- Two of these steer an 8.5 kg drone battery as it is lowered into a sheet-metal bay, and keep it from shifting in flight.
- Each is fixed to the inside of a side wall. The walls are 3 mm thick and 266 mm apart.
- Heights are from the bay's underside: the wall is flat from 6 mm and ends at 105 mm. It has two 4.5 mm holes, at 25 and 75 mm, on the groove's centre line.
- Screws enter from outside: M4 x 8 with a 0.8 mm washer.
- The battery has an upright groove in each side, 31 mm wide; the groove floors are 253 mm apart.
- Sideways load: 250 N in a hard landing.
- The user lowers the battery by one handle, often askew.
- Rain and dust. 600 needed a year.

Between wall and groove floor there are (266 - 253) / 2 = 6.5 mm. A bar 6 mm thick and 30 mm wide leaves 0.5 mm of play at the floor and at each flank, enough for dust without rattling far. I mill it from 6061-T6, tumble and anodise it.

A battery that comes in askew has to find the guide, so the top 20 mm narrows by 5 mm on each edge, and the face toward the battery slopes back by 5 mm. The bar runs from 10 mm, clear of the bend at the foot of the wall, to the wall's top at 105 mm.

Two M4 threads go right through. The screws reach 8 - 0.8 - 3 = 4.2 mm into them, so their ends stay 1.8 mm below the sliding face. The upper one sits under the slope, in full thickness.

CAD program (CadQuery, mm):

```python
"""Battery guide, lying on its sliding face: y is the height above the bay's underside, and the bay's wall is at z = 6."""

import cadquery as cq

CRADLE_FLOOR = 360
CRADLE_SIDE_TOP = 465
GUIDE_W = 30
GUIDE_T = 6
GUIDE_SCREWS = (385, 435)
LEAD_IN = 5
LEAD_IN_L = 20

GUIDE_HOLES = [(0, z - CRADLE_FLOOR) for z in GUIDE_SCREWS]
GUIDE_TOP = CRADLE_SIDE_TOP - CRADLE_FLOOR


def symmetric(half):
    return half + [(-u, v) for u, v in reversed(half)]


def guide_plan():
    w = GUIDE_W / 2
    return symmetric([(w, 10), (w, GUIDE_TOP - LEAD_IN_L), (w - LEAD_IN, GUIDE_TOP)])


lead_in = (
    cq.Workplane("YZ")
    .polyline([(GUIDE_TOP - LEAD_IN_L, 0), (GUIDE_TOP, 0), (GUIDE_TOP, LEAD_IN)])
    .close()
    .extrude(GUIDE_W, both=True)
)

result = (
    cq.Workplane("XY")
    .polyline(guide_plan())
    .close()
    .extrude(GUIDE_T)
    .edges("|Z")
    .fillet(1)
    .cut(lead_in)
    .faces(">Z")
    .workplane(origin=(0, 0, GUIDE_T))
    .pushPoints(GUIDE_HOLES)
    .hole(4)
)
```
